- Left side of a mobile robot's chassis; it also steadies the mast's foot.
- Datum: y forward from the drive axle, z up from the floor (mm).
- Floor plate: z 40 to 50, its edge against the rail's inner face. Body corners start at y −723 and 607.
- Mast column, inside: M8 points at y −173 and −323, z 110 and 225. It passes on a side pull of 450 N at z 2,323, shared with the other side.
- Drive wheel, 180 across, centre y 0, z 90: must come out sideways.
- Removable bridge piece, inside: M8 points at y −113, z 70, 110, 150, 190; y 114 and 140, z 70 and 104.
- Covers lie flat on the outer face: M5 points at y 435, −243, −292, −537, −603 (z 64) and −597 (z 121).
- Height limits: 128 ahead of the wheel, 193 over it, 264 at the column, 245 behind.
- Controllers, inside, y −535 to −385: reached and cooled through the rail. The cover's air slots there span z 103 to 213. A cross plate is welded to the inner face at y −358 to −348.
- 150 a year.

The rail is a flat profile with many holes, so it is laser-cut from 8 mm S235, which welds to the floor plate. It runs from y −715 to 600.

The wheel sets the main cut: an opening 184 wide, open below and rounded at the top, which clears the tyre by 2 on each side. Only a strip 9 high remains above it. That strip cannot carry the frame's load alone, so the bridge piece's eight screws lie on both sides of the opening.

The covers lie on the outer face, so all M8 holes are countersunk. The heads take about 4.5 of the 8 thickness. The M5 cover holes are tapped straight into the plate.

The top edge steps with the room: 122 ahead, 191 over the wheel, 260 at the column to enclose its upper screws, and 240 behind. A window of 174 by 120 opens the rear part. It spans y −544 to −370, past both ends of the controllers, and z 98 to 218, 5 more than the air slots above and below. Its front edge stays 12 behind the cross plate, which leaves metal for the weld.

The part in FreeCAD (millimetres):

```python
"""Left side rail."""

import math

import FreeCAD as App
import Part
from FreeCAD import Vector

CLEAR = {3: 3.4, 4: 4.5, 5: 5.5, 6: 6.6, 8: 9, 10: 11}  # ISO 273 clearance holes
FRONT = 697
REAR = -813
CORNER_R = 90
SKIN = 2
ARCH_Y = 10
ARCH_R = 105
STEP_Y, STEP_Z = -67, 266
SEAM_REAR = -564
VENT_Z = 158
FRONT_SIDE_SCREWS, MIDDLE_SIDE_SCREWS, REAR_SIDE_SCREWS = [(435, 64), (-243, 64)], [(-292, 64), (-537, 64)], [(-603, 64), (-597, 121)]
SIDE_RAIL = 8
BASE_Z = 40
LOW_RAIL_Z = 122
HIGH_RAIL_Z = 240
BULKHEAD_Y = -358
SPLICE_SCREWS = [(-113, z) for z in (70, 110, 150, 190)] + [(y, z) for y in (114, 140) for z in (70, 104)]
WHEEL_D = 180
AXLE_Z = WHEEL_D / 2
CELL = 30
COLUMN_Y = -248
COLUMN_DEEP = 180
COLUMN_FRONT = COLUMN_Y + COLUMN_DEEP / 2
COLUMN_SLOTS = [COLUMN_FRONT - CELL * (k + 0.5) for k in range(6)]
COLUMN_SIDE_ZS = (110, 225)
COLUMN_SIDE_SCREWS = [(COLUMN_SLOTS[k], z) for k in (0, 5) for z in COLUMN_SIDE_ZS]
CLAD_BACK = -344


def outline(points):
    """A face through corners (y, z) or (y, z, radius)."""
    places = [Vector(0, p[0], p[1]) for p in points]
    corners, edges = [], []
    for k, p in enumerate(points):
        here, radius = places[k], p[2] if len(p) > 2 else 0
        if not radius:
            corners.append((here,))
            continue
        a = (places[k - 1] - here).normalize()
        b = (places[(k + 1) % len(places)] - here).normalize()
        half = a.getAngle(b) / 2
        middle = (a + b).normalize()
        corners.append((here + a * (radius / math.tan(half)),
                        here + middle * (radius / math.sin(half) - radius),
                        here + b * (radius / math.tan(half))))
    for corner, following in zip(corners, corners[1:] + corners[:1]):
        if len(corner) == 3:
            edges.append(Part.Arc(*corner).toShape())
        if (following[0] - corner[-1]).Length > 1e-6:
            edges.append(Part.LineSegment(corner[-1], following[0]).toShape())
    return Part.Face(Part.Wire(edges))


def window(u0, u1, v0, v1, radius=0):
    return outline([(u0, v0, radius), (u1, v0, radius), (u1, v1, radius), (u0, v1, radius)])


def drill(points, out, d, deep):
    """Holes into the face that looks along out."""
    return [Part.makeCylinder(d / 2, deep, p, -out) for p in points]


def countersink(points, out, d, deep):
    """For ISO 10642 heads."""
    head, hole = 1.12 * d, CLEAR[d] / 2
    cone_deep = head - hole
    return [Part.makeCone(head, hole, cone_deep, p, -out).fuse(
        Part.makeCylinder(hole, deep - cone_deep, p - out * cone_deep, -out)) for p in points]


def arch_line(z, radius=ARCH_R):
    """The wheel arch from height z to its crown, as two corners in (y, z)."""
    angle = math.asin((z - AXLE_Z) / radius)
    return [(ARCH_Y + radius * math.cos(angle), z), (ARCH_Y + radius * math.tan(math.pi / 4 - angle / 2), AXLE_Z + radius, radius)]


side = -1
out = Vector(side, 0, 0)
thick = out * SIDE_RAIL

back, front, crown, opening = REAR + CORNER_R + 8, FRONT - CORNER_R - 7, ARCH_R - 2 * SKIN, WHEEL_D / 2 + 2
rail = outline([(back, BASE_Z), (front, BASE_Z), (front, LOW_RAIL_Z, 5), *arch_line(LOW_RAIL_Z, crown), (STEP_Y - 6, AXLE_Z + crown, 5), (STEP_Y - 6, STEP_Z - 6, 5),
                (CLAD_BACK + 3, STEP_Z - 6, 5), (CLAD_BACK + 3, HIGH_RAIL_Z, 5), (back, HIGH_RAIL_Z, 5)]).extrude(thick)
vent = window(SEAM_REAR + 20, BULKHEAD_Y - 12, VENT_Z - 60, VENT_Z + 60, 10).extrude(thick)

# Wheel opening, open at the bottom of the rail
low_front, high_front = Vector(0, opening, 0), Vector(0, opening, AXLE_Z)
low_back, high_back = Vector(0, -opening, 0), Vector(0, -opening, AXLE_Z)
wheel = Part.Face(Part.Wire([
    Part.LineSegment(low_back, low_front).toShape(),
    Part.LineSegment(low_front, high_front).toShape(),
    Part.Arc(high_front, Vector(0, 0, AXLE_Z + opening), high_back).toShape(),
    Part.LineSegment(high_back, low_back).toShape(),
])).extrude(thick)

part = rail.cut(vent).cut(wheel)

holes = drill([Vector(side * SIDE_RAIL, y, z) for y, z in FRONT_SIDE_SCREWS + MIDDLE_SIDE_SCREWS + REAR_SIDE_SCREWS], out, 5, SIDE_RAIL)
holes += countersink([Vector(side * SIDE_RAIL, y, z) for y, z in COLUMN_SIDE_SCREWS + SPLICE_SCREWS], out, 8, SIDE_RAIL)
part = part.cut(holes)

result = part.removeSplitter()
Part.show(result)
```
